When a crew unfolds one of our drone's arms, something has to stop it where the lock pin's holes line up. That is this part. It also holds the two frame plates 17 mm apart, with an M3 screw from each side.

Take the frame's lower plate as datum. The arm is a 16 mm square tube with 1.5 mm corners, and it lies from 0.5 to 16.5 mm above the plate. Your axis stands 14.2 mm from the arm's centre line. Once the pin is in, the stop must stand just clear and carry nothing. On the front arms it meets the tube 44 mm from the pivot, where the side wall has a slot from 4 to 13 mm above the plate. A careless push is 30 N at 218 mm from the pivot. We need 400 a year, for outdoor use.

A 30 N push becomes 30 x 218/44 = 149 N at the stop. That is light work for 6061-T6, and a round piece can be turned complete and needs no orientation when it is fitted.

The diameter follows from the gap: 14.2 - 8 - 0.2 = 6 mm of radius, so 12 mm. The 0.2 mm leaves the lock pin to set the arm, while its holes still come nearly into line.

The tube has no wall to bear on at mid-height, so only the ends need the full diameter. Two rims 3 mm high meet the solid metal above and below the slot, right beside the screwed ends. Between them the stop is waisted to 7 mm, which still leaves 2 mm round the M3 thread and takes off about 2 g. The thread runs right through. Length is 17 mm, the plates' gap.

The part in OpenSCAD (millimetres):

```openscad
// Arm stop.

$fn = 96;

M3 = 3;
FRAME_GAP = 17;
// an arm's tail meets it on unfolding, and stands 0.2 clear once pinned
STOP_D = 12;
STOP_WAIST = 7;
STOP_RIM = 3;
eps = 0.01;

// A turned spacer, tapped right through.
module tapped_rod(d, length, thread) {
    c = 0.3;
    difference() {
        union() {
            cylinder(h = length, d = d - 2 * c);
            rotate_extrude()
                polygon([
                    [0, 0], [d / 2 - c, 0], [d / 2, c],
                    [d / 2, length - c], [d / 2 - c, length], [0, length]
                ]);
        }
        translate([0, 0, -eps])
            cylinder(h = length + 2 * eps, d = thread);
    }
}

difference() {
    tapped_rod(STOP_D, FRAME_GAP, M3);
    translate([0, 0, STOP_RIM])
        linear_extrude(FRAME_GAP - 2 * STOP_RIM)
            difference() {
                circle(STOP_D);
                circle(d = STOP_WAIST);
            }
}
```
